This piece joins a station's upright column to its base plate, and the column carries a working head that pushes and pulls, so up to 55 N·m of bending arrives at the plate. Taking the column's axis and the plate's top as datum, the column is a stainless 304 tube of 34 mm bore whose end is turned to 39.5 mm, and the plate has four M6 threads on a 55 mm circle, at 45° to the front. A panel's flange passes 35.7 mm behind the axis and a cable opening in the column starts 29 mm up; it sits indoors under a cover, and we need 100 a year.

55 N·m over a bolt pitch of 38.9 mm is 55 / (2 × 0.0389), about 710 N in each of two M6 screws, which is light work for them. The joint to the tube matters more, so I choose the same 304 and weld it.

The foot is turned from a slice of hollow bar, 70 mm across and 8 mm thick, which leaves 0.7 mm to the panel's flange. A recess of 39.6 mm, 5 mm deep, takes the tube's turned end and squares it before welding. The 3 mm step below carries the tube's end face. The bore matches the tube's 34 mm. Four 6.6 mm holes leave over 4 mm of metal both to the recess and to the rim, and the screw heads stay 2.5 mm clear of the tube, where the weld runs.

CAD program (CadQuery, mm):

```python
"""Column foot."""

import cadquery as cq

CLEAR = {2: 2.4, 2.5: 2.9, 3: 3.4, 4: 4.5, 5: 5.5, 6: 6.6, 8: 9}
LEAD_IN = 0.4  # chamfer on the rim, the bore's lower edge and the recess's mouth
COLUMN_D = 40
COLUMN_WALL = 3
COLUMN_SEAT = 39.5
FLANGE_D, FLANGE_T, FLANGE_STEP, FLANGE_PCD = 70, 8, 3, 55

TUBE_BORE = COLUMN_D - 2 * COLUMN_WALL

flange = (
    cq.Workplane("XY")
    .circle(FLANGE_D / 2)
    .circle(TUBE_BORE / 2)
    .extrude(FLANGE_T)
    .faces(">Z")
    .workplane(origin=(0, 0, 0))
    .circle((COLUMN_SEAT + 0.1) / 2)
    .cutBlind(FLANGE_STEP - FLANGE_T)
    .faces("<Z or >Z")
    .edges()
    .chamfer(LEAD_IN)
    .faces(">Z")
    .workplane(origin=(0, 0, 0))
    .polarArray(FLANGE_PCD / 2, 45, 360, 4)
    .hole(CLEAR[6])
)

result = flange
```
